This piece extends the free end of a hinged beam so that it rests on a saddle; 12 are needed a year. Take the saddle's flat top, the rail's axis below it and the beam's centre plane as datums. The beam's underside lies 11 mm above the saddle. It has a groove 20 mm wide and 10 mm deep, and eight 4.5 mm cross holes at 11 mm pitch, 5 mm above the underside, the first 36 mm from the beam's end. To suit different hosts, that end is set from 75 mm short of the rail's axis to 13 mm past it, in 11 mm steps, always with two screws. The piece comes down between two guides 30.6 mm apart. A 4 mm latch pin comes in from the left, seen from the hinge, and crosses above the rail's axis, 8.7 mm over the saddle; its tip stops 11.3 mm from the centre plane, and it must hold 150 N of lift at every setting. Raised, the piece meets a stop with about 320 N, 10 mm inboard of the axis.

Saddle and beam leave 11 mm of height, so the tongue is a bar 11 mm thick, milled from 6061. A rib on top, 70 mm long, fits the beam's groove. Six tapped M4 holes at the same 11 mm pitch give at least two screws at every step.

At the longest reach the stop's 320 N act 50 mm from where the rib begins. That is 16 N m on a section of 30.2 x 11 mm, or 26 MPa.

The width of 30.2 mm leaves 0.2 mm to each guide, and 2 mm chamfers along the lower edges help the tongue find the gap.

The latch has to work even where the beam covers the tongue. So the pin gets a rebate in the side, 5.5 mm deep, with its floor 6.5 mm above the saddle. The pin passes 0.2 mm over that floor and 0.3 mm under the beam. A 5.5 mm hole goes down through the bar, 23 mm from the rail's axis.

CAD program (build123d, mm):

```python
"""Right tongue. It is a little wider than the beam, and the latch lies in its rebate, clear of the beam at every mounting width."""

from build123d import *

X, Y, Z = Vector(1, 0, 0), Vector(0, 1, 0), Vector(0, 0, 1)  # from the rail's axis toward the hinge, across the beam, up; the latch comes from -Y
CUT = Mode.SUBTRACT
TUBE_X = 350
TUBE_Z = 38
SADDLE = 40
SADDLE_TOP = TUBE_Z + SADDLE / 2
SLOT_PLAY = 0.3
BEAM_AT = Vector(0, 32, 69)
BEAM_DEPTH = 30
BEAM_BACK = BEAM_AT.Y + BEAM_DEPTH
GROOVE_WIDTH, GROOVE_DEPTH, ROW_Z = 20, 10, 74
ROW_PITCH = 11
ROW = [184 + ROW_PITCH * k for k in range(8)]  # holes that set the mounting width
TONGUE_REACH, TONGUE_T, TONGUE_LEAD, RIB_LENGTH, RIB_HOLES = 130, BEAM_AT.Z - SADDLE_TOP, 2, 70, 6
UPRIGHT_AT = Vector(TUBE_X, BEAM_BACK + SLOT_PLAY, TUBE_Z)
LATCH_AT = Vector(TUBE_X, UPRIGHT_AT.Y, BEAM_AT.Z - 2.3)


def around(at, a, along_a, b=Z, along_b=(0,)):
    """A row or grid of spots."""
    return [at + a * u + b * v for u in along_a for v in along_b]


def both(size):
    return -size / 2, size / 2


def on(at, way, x=None):
    """The place whose z points along way."""
    return Location(Plane(at, x_dir=x or (X if abs(Vector(way).X) < 0.9 else Y), z_dir=way))


def block(xs, ys, zs, mode=Mode.ADD):
    with Locations((min(xs), min(ys), min(zs))):
        Box(*(abs(b - a) for a, b in (xs, ys, zs)), align=Align.MIN, mode=mode)


def rod(d, spots, way, length, mode=Mode.ADD):
    with Locations(*(on(p, way) for p in spots)):
        Cylinder(d / 2, length, align=(Align.CENTER, Align.CENTER, Align.MIN), mode=mode)


def drill(d, spots, way, depth):
    rod(d, spots, way, depth, CUT)


def outline(plane, corners):
    """A polygon; a third number rounds that corner."""
    with BuildSketch(plane) as sketch:
        with BuildLine():
            Polyline(*(c[:2] for c in corners), close=True)
        make_face()
        for c in corners:
            if len(c) > 2:
                fillet(sketch.vertices().sort_by_distance(c[:2])[0], c[2])
    return sketch.sketch


def rectangle(plane, us, vs, radius=0):
    return outline(plane, [(u, v, radius)[:3 if radius else 2] for u, v in ((us[0], vs[0]), (us[1], vs[0]), (us[1], vs[1]), (us[0], vs[1]))])


def tongue(beyond, width):
    """It draws out of the beam's groove to suit the host's width, and reaches so far beyond the rail's axis."""
    block((-beyond, TONGUE_REACH), both(width), (0, TONGUE_T))
    block((TONGUE_REACH - RIB_LENGTH, TONGUE_REACH), (-GROOVE_WIDTH / 2, GROOVE_WIDTH / 2 - 0.1), (TONGUE_T, TONGUE_T + GROOVE_DEPTH - 0.5))
    drill(4, around(Vector(TUBE_X - ROW[4], -GROOVE_WIDTH / 2, ROW_Z - SADDLE_TOP), -X, [ROW_PITCH * k for k in range(RIB_HOLES)]), Y, GROOVE_WIDTH)


end, width = SADDLE / 4, BEAM_DEPTH + 0.2
with BuildPart() as p:
    tongue(end, width)
    chamfer(p.faces().sort_by(Axis.Z)[0].edges().filter_by(Axis.X), TONGUE_LEAD)
    extrude(rectangle(Plane.XY.offset(LATCH_AT.Z - 2.2 - SADDLE_TOP), (-3 * end, end), (-width, 5.5 - width / 2), 5.5), TONGUE_T, dir=Z, mode=CUT)
    drill(5.5, [X * 23], Z, TONGUE_T)

result = p.part
```
